- Purpose: keep sixteen surface magnets on a motor's rotor if their bond lets go, and keep chips out of the running gap.
- Rotor: 109.5 over the magnets, which lie in two rows of eight, each about 50 long and 58 g, with their mass about 52 from the axis.
- A ring of the same 109.5 diameter closes each end. Overall length across the rings is 116, with 0.5 chamfers at the outer edges.
- The stator's bore is 112; at least 0.7 a side must stay free.
- Speed: 3,000 rpm, with reversals. The part sits in the magnets' field and must not short it.
- Resin may be used between part and rotor.
- Quantity: 5,000 a year.

Only 1.25 mm lies between magnets and stator, and 0.7 of it must stay free. That calls for a thin, non-magnetic skin: 304 sheet, 0.3 thick, laser-cut, rolled and welded along one seam.

At 3,000 rpm a magnet pulls 0.058 x 0.052 x 314^2 = 297 N. Eight of them put 8 x 297 / (2 pi) = 380 N of hoop pull into 50 mm of sleeve, about 25 MPa; the sleeve's own mass adds 2 to 3. 304 yields near 200 MPa, which leaves room for a weaker seam.

The bore is 109.8. The 0.15 a side lets the sleeve pass over the magnets, and resin fills it. Outside it measures 110.4, so the gap is 0.8. Length is 115, which ends it at the rings' chamfers with no edge standing proud.

CAD program (OpenSCAD, mm):

```openscad
// Magnet sleeve.

$fn = 360;

LEAD_IN = 0.5;
SHEET = 0.5;
SHEETS = 200;
STACK_L = SHEET * SHEETS;
CORE_D = 99.5;
MAGNET_T = 5;
ROTOR_D = CORE_D + 2 * MAGNET_T;
END_RING_T = 8;
ROTOR_L = STACK_L + 2 * END_RING_T;
SLEEVE_T = 0.3;
SLEEVE_BORE = ROTOR_D + 0.3;  // resin fills its play
SLEEVE_L = ROTOR_L - 2 * LEAD_IN;

module sleeve() {
    linear_extrude(height = SLEEVE_L)
        difference() {
            circle(r = SLEEVE_BORE / 2 + SLEEVE_T);
            circle(r = SLEEVE_BORE / 2);
        }
}

sleeve();
```
